- Job: carries the pivot of a swinging wheel drive under a robot's chassis plate.
- Datum: the pivot's axis, which runs across the robot, 47 below the plate.
- The plate has four M4 threads, 10 and 21 ahead of the axis, 7.5 to each side of this part's middle.
- The 8 mm pivot pin turns in two bought flanged bushes, 10 outside. Their flanges bear on outer faces 34 apart.
- The drive swings 9 degrees each way. Its motor, 37 across and parallel to the pin, has its centre 33 behind and 20 above the axis, and passes close behind this part.
- Load: the tyre runs 83 outboard of this part's middle. It pushes up with 47 N and forward with 30 N.
- 6,000 a year, without press tools. Dry rooms.

The wheel stands well to one side, so the pin must be held at two places. With bushes about 30 apart, the tyre's 47 N tilts the pin with a pair of forces of 47 x 83/30 = 130 N. A single plate would twist; a fork takes this as a pair of forces.

The fork is one piece of 2 mm steel, laser-cut and folded into a U over a mandrel. Its top lies against the chassis under four screws, and its legs reach 8 below the axis. The bush seats are drilled in line after bending, since holes cut in the flat would not line up well enough for one pin.

Each leg is widest at the top, where it runs 26 ahead of the axis past both rows of screws, and tapers down to the bush. Behind, it ends 8 from the axis. At the top of the swing the motor comes within about 3 of that edge.

The part in build123d (millimetres):

```python
"""Hanger. A fork under the chassis, whose two bushes carry a trailing arm's pin.

x is measured from this part's middle, y rearward from the wheel's axle and z up from the floor, so the pivot's axis lies at y = -40, z = 33.
"""

from build123d import *

BUSH_SEAT = 10
THICK_SHEET = 2
CHASSIS_Z = 80
PIVOT_Y = -40
PIVOT_Z = 33
PIVOT_EAR = 8
HANGER_W = 34
HANGER_FRONT = -66
HANGER_HOLE = 4.2
HANGER_HOLES = [(x, y) for x in (-7.5, 7.5) for y in (-61, -50)]
SIDES = (1, -1)  # the robot's left, at +x, and its right
X = Vector(1, 0, 0)
Z = Vector(0, 0, 1)


def bend(start, end, out, up, t):
    """The right-angle bend at a sheet's edge: start to end lie on its inner face, it runs on along out and turns toward up."""
    start, end = Vector(start), Vector(end)
    centre, middle = start + up * t, (out - up).normalized()
    arcs = [Edge.make_three_point_arc(centre - up * r, centre + middle * r, centre + out * r) for r in (t, 2 * t)]
    ends = [Edge.make_line(centre + way * t, centre + way * 2 * t) for way in (-up, out)]
    return Solid.extrude(Face(Wire([arcs[0], ends[1], arcs[1], ends[0]])), end - start)


t, back, low = THICK_SHEET, PIVOT_Y + PIVOT_EAR, PIVOT_Z - PIVOT_EAR
edge, under = HANGER_W / 2 - 2 * t, CHASSIS_Z - t
with BuildPart() as hanger:
    with BuildSketch(Plane.XY.offset(under)):
        with Locations((0, (HANGER_FRONT + back) / 2)):
            Rectangle(2 * edge, back - HANGER_FRONT)
        with Locations(*HANGER_HOLES):
            Circle(HANGER_HOLE / 2, mode=Mode.SUBTRACT)
    extrude(amount=t)
    for s in SIDES:
        add(bend((s * edge, HANGER_FRONT, under), (s * edge, back, under), s * X, -Z, t))
        with BuildSketch(Plane.YZ.offset(s * (HANGER_W - t) / 2)) as leg:
            Polygon((HANGER_FRONT, under - t), (HANGER_FRONT, under - 6 * t), (PIVOT_Y - PIVOT_EAR + 1, low), (back, low), (back, under - t), align=None)
            fillet(leg.vertices().filter_by(lambda v: v.Y < under - 2 * t), 6)
            with Locations((PIVOT_Y, PIVOT_Z)):
                Circle(BUSH_SEAT / 2, mode=Mode.SUBTRACT)
        extrude(amount=t / 2, both=True)

result = hanger.part
```
